Under a quadcopter's flight controller sits a carrier that holds four soft rubber dampers. That carrier is your part.

From the aircraft's centre, it stands on four spacers, 5 mm across and 3 high, at (±20.2, ±32.2) mm, with M2.5 screws into the frame below. The dampers button in at (±25.5, ±42). Each has a neck 6 mm across and 1.5 long, with a lip of 9 mm that stands 1.6 below the neck. The controller, 42 g, floats 6 mm above your upper face and must not touch anything as it moves. Four hexagon pillars, 5 across flats, rise past at (±32.2, ±20.2).

The rotors shake the frame at about 97 Hz in hover. Rubber gets pulled through the holes by hand, so their edges must not cut it. Yearly need: two.

Everything here lies in one plane, so a flat sheet will do. The damper's neck sets its thickness at 1.5 mm. I laser cut it from acetal, which is tough and leaves a smooth, melted edge for the rubber.

The body is 50 mm wide. That leaves about 4 mm to the pillars' corners and 3.4 mm of material outside each screw hole. Round ears of 13 mm carry the dampers beyond the body's corners, with 3.5 mm of acetal round each 6 mm hole.

The 3 mm spacers leave 1.4 mm under the dampers' lower lips. The screw heads stand 2.5 mm high, so the controller still has 3.5 mm to move down.

A window of 36 x 50 mm takes out the middle, which carries nothing. The frame that remains is 7 mm wide at the sides and 13 mm at the ends, where the screws and ears are.

The part in FreeCAD (millimetres):

```python
"""Damper plate."""

import math
import FreeCAD as App
import Part
from FreeCAD import Vector

ARM_ANGLES = (45, 135, 225, 315)  # directions of the aircraft's four arms, in degrees
CLEAR = {2: 2.4, 2.2: 2.6, 2.5: 2.9, 3: 3.4, 6.35: 6.8}  # clearance holes
INNER_SCREW = (37, 8.5)
DAMPER_PLATE_T = 1.5
DAMPER_PLATE_W = 50
DAMPER_PLATE_WINDOW = (36, 50)
DAMPERS = [(x, y) for x in (-25.5, 25.5) for y in (-42, 42)]
DAMPER_NECK = 6
EAR_D = 13
CASE_L = 76
CASE_R = 5


def turned(x, y, angle):
    """A point of an arm, in the aircraft's plan."""
    c, s = math.cos(math.radians(angle)), math.sin(math.radians(angle))
    return x * c - y * s, x * s + y * c


def pair(point):
    """A point and its mirror image across the x axis."""
    return [(point[0], -point[1]), point]


INNER_SCREWS = [turned(*p, a) for a in ARM_ANGLES for p in pair(INNER_SCREW)]
DAMPER_PLATE_SCREWS = [p for p in INNER_SCREWS if abs(p[0]) < abs(p[1])]


def rounded_box(width, length, radius, height):
    """A box centred on the z axis, with rounded upright edges."""
    box = Part.makeBox(width, length, height, Vector(-width / 2, -length / 2, 0))
    upright = [e for e in box.Edges if e.BoundBox.ZLength > height / 2]
    return box.makeFillet(radius, upright)


def slot(start, end, width, height):
    """A round-ended bar between two centres."""
    along = (end - start).normalize() * (width / 2)
    side = Vector(-along.y, along.x, 0)
    wire = Part.Wire([
        Part.Arc(end - side, end + along, end + side).toShape(),
        Part.LineSegment(end + side, start + side).toShape(),
        Part.Arc(start + side, start - along, start - side).toShape(),
        Part.LineSegment(start - side, end - side).toShape(),
    ])
    return Part.Face(wire).extrude(Vector(0, 0, height))


def eared(width, height):
    """A rounded plate with an ear and a hole for each damper."""
    body = rounded_box(width, CASE_L, CASE_R, height)
    ears = [slot(Vector(x, y, 0) * 0.74, Vector(x, y, 0), EAR_D, height) for x, y in DAMPERS]
    holes = [Part.makeCylinder(DAMPER_NECK / 2, height, Vector(x, y, 0)) for x, y in DAMPERS]
    return body.multiFuse(ears).removeSplitter().cut(holes)


plate = eared(DAMPER_PLATE_W, DAMPER_PLATE_T)
plate = plate.cut(rounded_box(*DAMPER_PLATE_WINDOW, 5, DAMPER_PLATE_T))
plate = plate.cut([
    Part.makeCylinder(CLEAR[2.5] / 2, DAMPER_PLATE_T, Vector(x, y, 0))
    for x, y in DAMPER_PLATE_SCREWS
])

result = plate.removeSplitter()
Part.show(result)
```
